Please design the palm side of a fingertip for our air-driven glove. It keeps the finger under an actuator that sits on its back, and it has to let the wearer feel a cup.

Datum: the inner crown of the back cloth, y = 0 under the middle of the last-but-one saddle. The back cloth's edges lie 13 mm out and 5 mm down there, and 12.5 mm out and 5.5 mm down under the tip saddle, 47 mm on along the actuator's axis. Past that they close in a half ellipse, 14.5 mm long, and rise to 2 mm down at its end. From y = 0 to 7 mm the back is lapped, and its inner layer lies 1.2 mm further in. The finger is 17.5 mm thick at y = 0 and 15 mm at the tip. At rest it curves 24°; the joint works from 0 to 60°.

When the hand is opened, the tip is drawn back with about 10 N. Thirty thousand a year, worn on bare skin.

Opening draws the pocket back against the fingertip with 10 N, so it needs a closed end, and it must stay soft enough to feel through. I use 1.5 mm faced neoprene, heat-set over a pad into a half shell. A flat piece would have to gather its edge round the tip.

The inside is 18 mm deep at the mouth and narrows to 15 mm by the tip saddle, as the finger does. Its section is full in the middle and rises to the back cloth's edges, where the two are overlocked together.

The mouth starts 7 mm before the middle of the first saddle, so the pocket reaches right across the last joint but stays clear of the one before. Where the back is lapped, the pocket's edges step in with the inner layer, so that the seam lies on cloth all along. The 24° rest curve is set into the shape. The pocket lies on the palm side of the joint, about 8 mm from its axis, so it stretches by some 3 mm as the finger opens and wrinkles as it closes. A straight pocket would not have to stretch, but would wrinkle over the whole 60° instead of the last 36°.

The part in build123d (millimetres):

```python
"""Finger pocket.

The origin lies on the actuator's axis, 9.5 mm outside the brief's datum; y runs toward the tip and z toward the palm.
"""

import math
from functools import cache
from build123d import *

BELLOWS = {"Finger bellows": (28, 26), "Long bellows": (29, 35), "End bellows": (33, 24), "Thumb bellows": (26, 38)}
BLOCK_L = 15.5
TIP_L = 13
CROWN = 8  # from the axis of the bellows down to the cloth
SOLE_R = 25
DIGITS = {
    "thumb": ((55.5, 7.5, 126), (-40, 24, -29), (("Thumb bellows", 32), ("Thumb bellows", 6))),
    "index": ((16, -7, 140.5), (3.5, -12, 13), (("Finger bellows", 11), ("Long bellows", 2), ("End bellows", 0))),
    "middle": ((-10, -5.5, 143.5), (11.5, -14, 7), (("Finger bellows", 2), ("Long bellows", -6), ("End bellows", 0))),
    "ring": ((-29, 1.5, 133.5), (18.5, -12.5, 13), (("Finger bellows", 13), ("Long bellows", -12), ("End bellows", 0))),
    # This chain stands over the back of its finger and bends it beside the ring finger; on a hand it may slip further outward
    "little": ((-53.5, 18.5, 131), (33.5, 0, 43), (("Finger bellows", 9), ("Long bellows", -1))),
}
CLOTH_T = 1.5
SEAM_PINCH = 0.3
FINGER_END = ((13, 5, 13, 5), (12.5, 5.5, 12.5, 5.5))  # the three long fingers end alike
FLANKS = {
    "thumb": ((9, 2, 9.5, 2), (18, 16, 11, 3), (16, 10, 11.5, 3.6)),
    "index": ((13.5, 2.4, 15, 7.5), (15, 2, 13.5, 6.5), *FINGER_END),
    "middle": ((10, 4, 13.5, 4), (14, 7.5, 15, 5), *FINGER_END),
    "ring": ((13, 5, 10, 1.6), (15.5, 10, 13.5, 0.5), *FINGER_END),
    "little": ((9, 2, 11, 1), (11.5, 4.5, 12.5, 1), (11.5, 5, 11, 4)),
}
POCKET_DEPTH = {"thumb": (23, 12), "index": (18, 15), "little": (14, 12)}  # at the mouth and at the tip
TIP_ROUND, TIP_DROOP = 14.5, 2
BLOCK_ROWS, BELLOWS_ROWS, TIP_ROWS = (-7, 0, 7), (0.23, 0.5, 0.77), (-6, 0, 5, 9.5, 12.6, 14.2)
ACROSS = (-1, -0.88, -0.72, -0.52, -0.28, 0, 0.28, 0.52, 0.72, 0.88, 1)
SEAM_ROW, PER_JOINT = 1, len(BLOCK_ROWS) + len(BELLOWS_ROWS)  # two panels meet under the middle of a saddle, and the one on the side of the wrist laps one row under the other
LONG_FINGERS = ("ring", "middle", "index")
WEBS = {("little", "ring"): 6, ("ring", "middle"): 11, ("middle", "index"): 11}  # the last row in which the cloth of two digits meets
MOUTH_ROW = {"thumb": 7, "index": 12, "middle": 12, "ring": 12, "little": 7}
POCKET_LIFTS = {"thumb": (0.4, -0.1, -1), "index": (0, 0, -1), "little": (0, -0.1, -1)}  # as seen from the digit's last block but one


def bow(radius, angle):
    """The move along an arc that sets out along y and curves down."""
    return Pos(0, 0, -radius) * Rot(-angle, 0, 0) * Pos(0, 0, radius)


def spot(place, x=0, y=0, z=0):
    return (place * Pos(x, y, z)).position


def mix(a, b, part):
    return [p + (q - p) * part for p, q in zip(a, b)]


def joints_of(digit):
    return len(DIGITS[digit][2])


def on_bellows(kind, run):
    """The place at a distance from the first fold of a bellows, whose origin is its middle; its necks run on straight."""
    length, angle = BELLOWS[kind]
    curved = min(max(run, 0), length)
    return bow(length / math.radians(angle), angle * (curved / length - 0.5)) * Pos(0, run - curved, 0)


@cache
def block_at(digit, i):
    at, (yaw, pitch, roll), chain = DIGITS[digit]
    if i == 0:
        return Pos(*at) * Rot(90, 0, 0) * Rot(0, 0, yaw) * Rot(-pitch, 0, 0) * Rot(0, -roll, 0)
    return along(digit, i - 1, 1) * Pos(0, (TIP_L if i == len(chain) else BLOCK_L) / 2, 0)


def bellows_at(digit, i):
    kind, roll = DIGITS[digit][2][i]
    return block_at(digit, i) * Pos(0, BLOCK_L / 2, 0) * Rot(0, roll, 0) * on_bellows(kind, 0).inverse()


def along(digit, i, part):
    kind, roll = DIGITS[digit][2][i]
    return bellows_at(digit, i) * on_bellows(kind, BELLOWS[kind][0] * part) * Rot(0, roll * (part - 1), 0)


@cache
def stations(digit):
    """The cross sections of a digit's cloth: place, flanks, and the share of the round tip that lies behind."""
    flanks, rows = FLANKS[digit], []
    for i in range(joints_of(digit)):
        rows += [(block_at(digit, i) * Pos(0, y, 0), flanks[i], 0) for y in BLOCK_ROWS]
        rows += [(along(digit, i, part), mix(flanks[i], flanks[i + 1], part), 0) for part in BELLOWS_ROWS]
    return rows + [(block_at(digit, joints_of(digit)) * Pos(0, y, 0), flanks[-1], max(y, 0) / TIP_ROUND) for y in TIP_ROWS]


def drop(flanks, across, past):
    """How far the cloth lies under its crown; across runs from -1 to 1."""
    half, edge = flanks[:2] if across < 0 else flanks[2:]
    arch = half ** 2 / (2 * (SOLE_R - CLOTH_T))
    return arch * across ** 2 + (edge - arch) * across ** 6 + TIP_DROOP * past ** 4


def on_cloth(digit, k, across, depth=None):
    """A point on the inner face of the back of a digit or, with a depth, of its pocket."""
    place, flanks, past = stations(digit)[k]
    across *= math.sqrt(1 - past ** 2)
    under, out = drop(flanks, across, past), max(math.hypot(across, past), 0.01)
    if depth:
        under = depth + (drop(flanks, across / out, past / out) - SEAM_PINCH - depth) * out ** 2.5
    return spot(place, across * flanks[0 if across < 0 else 2], 0, -CROWN - CLOTH_T - under)


def evenly(points, count):
    curve = Edge.make_spline(points)
    return [curve @ (j / (count - 1)) for j in range(count)]


@cache
def valley(pair):
    """The line along which the cloth of two digits meets."""
    return [(on_cloth(pair[0], k, 1) + on_cloth(pair[1], k, -1)) / 2 for k in range(WEBS[pair] + 3)]


@cache
def valley_line(pair):
    return evenly(valley(pair), 40)


def in_valley(pair, digit, k):
    """Where row k of a digit meets the valley."""
    if k <= SEAM_ROW:
        return valley(pair)[k]
    place, seam, line = stations(digit)[k][0], stations(digit)[SEAM_ROW][0], valley_line(pair)
    skew = (valley(pair)[SEAM_ROW] - seam.position).dot(seam.y_axis.direction) * max(1 - (k - SEAM_ROW) / 4, 0)
    ahead = lambda p: (p - place.position).dot(place.y_axis.direction) - skew
    a, b = next(((a, b) for a, b in zip(line, line[1:]) if ahead(b) > 0), line[-2:])
    return a + (b - a) * (ahead(a) / (ahead(a) - ahead(b)))


def row(digit, k):
    """A row of points across the back of a digit. Up to a web, its edge is drawn over to its neighbour's."""
    points = [on_cloth(digit, k, across) for across in ACROSS]
    for pair, web in WEBS.items():
        if digit in pair and k <= web:
            side = 1 if digit == pair[0] else -1
            pull = in_valley(pair, digit, k) - on_cloth(digit, k, side)
            points = [p + pull * max(across * side, 0) ** 4 for p, across in zip(points, ACROSS)]
    return points


def rib(points):
    return Edge.make_spline(points, parameters=list(range(len(points))))


def faired(rows):
    """The same rows with a further one between each two, on a smooth curve."""
    padded = [mix(rows[0], rows[1], -1), *rows, mix(rows[-1], rows[-2], -1)]
    between = [mix(mix(b, c, 0.5), mix(a, d, 0.5), -0.125) for a, b, c, d in zip(padded, padded[1:], padded[2:], padded[3:])]
    return [*(points for pair in zip(rows, between) for points in pair), rows[-1]]


def lifted(last, point):
    """The point of the cloth's outer face that lies over a point of its pad."""
    near = last.normal_at(point)
    far = last.normal_at(point + Vector(0, 0, CLOTH_T / max(abs(near.Z), 0.4)))
    mean = (near + far).normalized()
    return point + Vector(0, 0, CLOTH_T * mean.dot(far) / max(abs(mean.Z), 0.3))


def sheet(rows):
    """A smooth face through a net of points."""
    return Face.make_surface_from_array_of_points(faired(list(zip(*faired(rows)))), tol=0.05, min_deg=3)


def shaped_panel(rows, pad, count=13):
    """Cloth that is heat-set over a pad through these rows, and cut out along the lift of the pad."""
    net = faired([evenly([pad.to_local_coords(p) for p in points], count) for points in rows])
    inner = sheet(net)
    outer = sheet([[lifted(inner, p) for p in points] for points in net])
    cuts = [Face.make_surface_from_curves(a, b) for a, b in zip(inner.edges(), outer.edges())]
    with BuildPart() as panel:
        add(Solid(Shell([inner, outer, *cuts])))
    return panel.part


def pad_at(place, lifts, digit):
    return Plane(place * Plane((0, 0, 0), z_dir=lifts["index" if digit in LONG_FINGERS else digit]).location)


def pocket_pad(digit):
    return pad_at(block_at(digit, joints_of(digit) - 1), POCKET_LIFTS, digit)


def lapped(digit, k):
    """A row of the seam allowance, which lies one thickness further in."""
    points, ahead = row(digit, k), stations(digit)[k][0].y_axis.direction
    curve = rib(points)
    return [p + ahead.cross(curve.tangent_at(p)).normalized() * (CLOTH_T - SEAM_PINCH) for p in points]


digit = "index"

first, (mouth, tip), rows = MOUTH_ROW[digit], POCKET_DEPTH[digit], []
seam_row = SEAM_ROW + (joints_of(digit) - 1) * PER_JOINT
for k in range(first, len(stations(digit))):
    points = [on_cloth(digit, k, across, mouth + (tip - mouth) * min((k - first) / PER_JOINT, 1)) for across in ACROSS]
    if k in (seam_row, seam_row + 1):
        left, *_, right = (a - b for a, b in zip(lapped(digit, k), row(digit, k)))
        points = [p + left + (right - left) * (across + 1) / 2 for p, across in zip(points, ACROSS)]
    rows.append(points)

result = shaped_panel(rows, pocket_pad(digit))
```
